- First gear stage of a track drive in a window cleaning robot. It must also hold the robot on an upright pane when the motor has no power.
- Mates with an acetal wheel: 40 teeth, module 0.5, pressure angle 20°, 3.2 mm wide, right-hand helix of 4.1°. Centre distance 13.5 mm; reduction 40:1.
- Shaft: 2 mm, with a flat 0.5 mm from its axis. Taking the wheel's axis as datum, it comes from the motor side and ends 5 mm beyond.
- Free length: from 13 mm on the motor's side to 8 mm on the other; free radius 5 mm.
- 8,000 rpm, 6 mN m rated, about 20 N of thrust at peak, in grease.
- It has to come off for service. Yearly need: 80,000.

Centre distance and wheel leave a pitch diameter of 7 mm. One start with a lead of 1.57 mm then gives 4.1°, and at a friction of 0.08 the friction angle is nearly 5°, so the wheel can't drive it. That margin is small and wants a test under vibration.

Brass runs well against acetal, carries heat away from the mesh and cuts freely. Turning bore and thread in one holding keeps them concentric, which matters at 8,000 rpm.

The thread is 8 mm over its tips and 10 mm long. The wheel's tip circle crosses it over about 9 mm, so the mesh is covered. Then comes a neck of 5.4 mm, below the thread's root, where the tool runs out.

A collar 8 mm across and 4.5 mm long has an M2 hole tapped right through. The set screw grips over 2.5 mm of thread and bears on the shaft's flat, so torque doesn't rest on friction, and the worm comes off again.

The model, in FreeCAD:

```python
"""Worm. One start, right hand; drawn on the motor's axis, with z = 0 in the middle of the thread."""

import math
import FreeCAD as App
import Part
from FreeCAD import Vector

MODULE, PRESSURE_ANGLE, BACKLASH = 0.5, 20, 0.1
WORM_PITCH_D = 7
WORM_L = 10
WORM_NECK = (5.4, 2.5)
WORM_COLLAR = 4.5
SET_SCREW = 2
SET_SCREW_Z = -WORM_L / 2 - WORM_NECK[1] - WORM_COLLAR / 2
WORM_LEAD = math.pi * MODULE
MOTOR_SHAFT = 2


def rod(d, z0, z1):
    """A plain cylinder from z0 to z1."""
    return Part.makeCylinder(d / 2, z1 - z0, Vector(0, 0, z0))


def profile(*points):
    """A closed wire through (radius, z) corners."""
    corners = [Vector(r, 0, z) for r, z in points]
    return Part.makePolygon(corners + corners[:1])


def turned(*points):
    """Revolves a profile of (radius, z) corners about z."""
    return Part.Face(profile(*points)).revolve(Vector(0, 0, 0), Vector(0, 0, 1), 360)


pitch_r, slope = WORM_PITCH_D / 2, math.tan(math.radians(PRESSURE_ANGLE))
tip, root = pitch_r + MODULE, pitch_r - 1.2 * MODULE
half = lambda r: WORM_LEAD / 4 + BACKLASH / 4 + (r - pitch_r) * slope
section = profile(*[(r, side * half(r)) for r, side in ((root, -1), (tip + 0.1, -1), (tip + 0.1, 1), (root, 1))])
helix = Part.Wire(Part.makeHelix(WORM_LEAD, WORM_LEAD, pitch_r).Edges)
groove = helix.makePipeShell([section], True, True)

end, neck, collar = WORM_L / 2, WORM_NECK[0] / 2, -WORM_L / 2 - WORM_NECK[1]
worm = turned((0, collar), (neck, collar), (neck, -end), (tip, -end), (tip, end - 0.7), (root - 0.1, end), (0, end))
for turn in range(-4, 4):
    worm = worm.cut(groove.translated(Vector(0, 0, (turn - 0.5) * WORM_LEAD)))
worm = worm.fuse(rod(2 * tip, collar - WORM_COLLAR, collar))
worm = worm.cut(rod(MOTOR_SHAFT, collar - WORM_COLLAR, end))
# M2, tapped right through
worm = worm.cut(Part.makeCylinder(SET_SCREW / 2, 2 * tip + 2, Vector(-tip - 1, 0, SET_SCREW_Z), Vector(1, 0, 0)))

result = worm
Part.show(result)
```
